A belt 150 mm wide climbs the front of a washing machine and needs a guard. Coordinates in mm from the drum's axis: x right, y up, z out from the tub's end face.

- The belt runs from a 368 pulley at (739, -666) to a 203 pulley at (650, 1120), between z = 51 and 201.
- Below, a guard wall slopes from (66, 193) to (934, -495); the new guard is welded to it. Right of x = 413 this wall only begins at z = 220, so that the belt passes behind it.
- Two fixed lugs have outer faces at x = 414, with M8 threads at y = 70 and 500, z = 190.
- A door hinge sweeps out to x = 391.
- Above, a hood on the frame covers everything from y = 633 at x = 400 to y = 556 at x = 957 upward, with its inner face at z = 243. It is open below. The inner side of its left wall is at x = 402; that of its right wall slants from x = 955 at the bottom to x = 943 at y = 670.
- The frame's face is at z = 30 on the right. The tub and this guard move 15 up and down against frame and hood.
- The belt needs air and must be visible.
- 40 a year.

The guard is fixed to the tub and moves with the belt, so it can sit close: its face lies at z = 220, 19 mm in front of the belt.

It is one piece of 2 mm DC01, laser-cut, folded and painted. The left wall stands on the lugs at x = 414, 21 mm clear of the hinge's sweep, with two 9 mm holes for M8 screws. The right wall rises almost upright and stops 6 mm short of the frame, so the two don't rub.

The lower edge follows the sloping wall for welding. The upper edge at y = 690 runs up behind the hood by 59 mm or more, so the two still overlap after 15 mm of travel. With a flat edge, a slot of 21 mm would stay between the face and the hood, wide enough for a finger. So the edge is folded out toward the hood, to z = 235. That leaves 8 mm, 34 mm from the belt.

The right wall matters more. If it followed the belt's slant, to x = 875 at the top, a gap of 66 mm would stay between it and the hood's wall, and a hand that went up through it would find the belt 70 mm behind the guard's wall. So its top stands at x = 928. That leaves 10 to 13 mm as the tub moves, 125 mm from the belt. Beside the ends of the folded edge up to 17 mm stay, 123 mm from the belt. ISO 13857 asks for 20 mm behind the slot in front and for 120 mm behind the widest of the others.

A four-sided window, up to 262 mm wide and over 550 mm high, is cut in the face to take a mesh.

The model, in CadQuery:

```python
"""Upright guard."""

from math import sqrt
import cadquery as cq

shell_front = 30
belt_angle = -42
sheet_t = 2
upright_z = 220
guard_head = [(-80, 185), (-190, 77), (-190, -77), (-80, -185)]
guard_hip = (1025, 255, 290)
upright_window = [(505, -40), (785, -235), (714, 518), (505, 518)]
upright_x = 414
upright_top = (928, 686)  # the lip's bend adds 4 to the height
lip_z = 235
lug_z = 190
lug_ys = (70, 500)


def belt_point(u, v):
    turn = cq.Location(cq.Vector(0, 0, 0), cq.Vector(0, 0, 1), belt_angle)
    return cq.Vector(*(turn * cq.Location(cq.Vector(u, v + sheet_t + 0.2, 0))).toTuple()[0])


def folded_wall(start, end, low, bend_length):
    """Wall hanging from the sheet, on the left of the line from start to end, with its bend."""
    run = end - start
    plane = cq.Plane(origin=(start.x, start.y, upright_z), xDir=(-run.y, run.x, 0), normal=(run.x, run.y, 0))
    t = r = sheet_t
    inner, outer = r / sqrt(2) - r, (r + t) / sqrt(2) - r
    wall = (
        cq.Workplane(plane)
        .polyline([(0, -r), (t, -r), (t, low - upright_z), (0, low - upright_z)])
        .close()
        .extrude(run.Length)
    )
    bend = (
        cq.Workplane(plane)
        .moveTo(-r, 0)
        .lineTo(-r, t)
        .threePointArc((outer, outer), (t, -r))
        .lineTo(0, -r)
        .threePointArc((inner, inner), (-r, 0))
        .close()
        .extrude(bend_length)
    )
    return wall.union(bend)


head, hip = [belt_point(u, v) for u, v in (guard_head[0], guard_hip[:2])]
slope = (hip.y - head.y) / (hip.x - head.x)
knee = cq.Vector(upright_x, head.y + slope * (upright_x - head.x), 0)
top = cq.Vector(*upright_top, 0)

# the flat sheet stops where the bends begin
edge = (top - hip).normalized()
side = knee - hip
hip_in = hip + side * (sheet_t / side.cross(edge).Length)
face = [
    (upright_x + sheet_t, top.y),
    (upright_x + sheet_t, knee.y + slope * sheet_t),
    (hip_in.x, hip_in.y),
    (top.x - sheet_t / edge.y, top.y),
]

left_low = cq.Vector(upright_x, knee.y + 4, 0)
left_top = cq.Vector(upright_x, top.y, 0)
left_wall = folded_wall(left_low, left_top, 15, (left_top - left_low).Length)
right_wall = folded_wall(top, hip, shell_front + 6, (top - hip_in).dot(edge))

# the upper edge is folded out toward the hood, to keep fingers from the belt
inner, outer, bend_z = sheet_t, 2 * sheet_t, upright_z + 2 * sheet_t
lip = (
    cq.Workplane("YZ", origin=(face[0][0], 0, 0))
    .moveTo(top.y, upright_z)
    .threePointArc((top.y + outer / sqrt(2), bend_z - outer / sqrt(2)), (top.y + outer, bend_z))
    .lineTo(top.y + outer, lip_z)
    .lineTo(top.y + inner, lip_z)
    .lineTo(top.y + inner, bend_z)
    .threePointArc((top.y + inner / sqrt(2), bend_z - inner / sqrt(2)), (top.y, bend_z - inner))
    .close()
    .extrude(face[-1][0] - face[0][0])
)

window = cq.Workplane("XY", origin=(0, 0, upright_z)).polyline(upright_window).close().extrude(sheet_t)
lug_holes = (
    cq.Workplane("YZ", origin=(upright_x, 0, 0))
    .pushPoints([(y, lug_z) for y in lug_ys])
    .circle(9 / 2)
    .extrude(5, both=True)
)

result = (
    cq.Workplane("XY", origin=(0, 0, upright_z))
    .polyline(face)
    .close()
    .extrude(sheet_t)
    .union(left_wall)
    .union(right_wall)
    .union(lip)
    .cut(window)
    .cut(lug_holes)
)
```
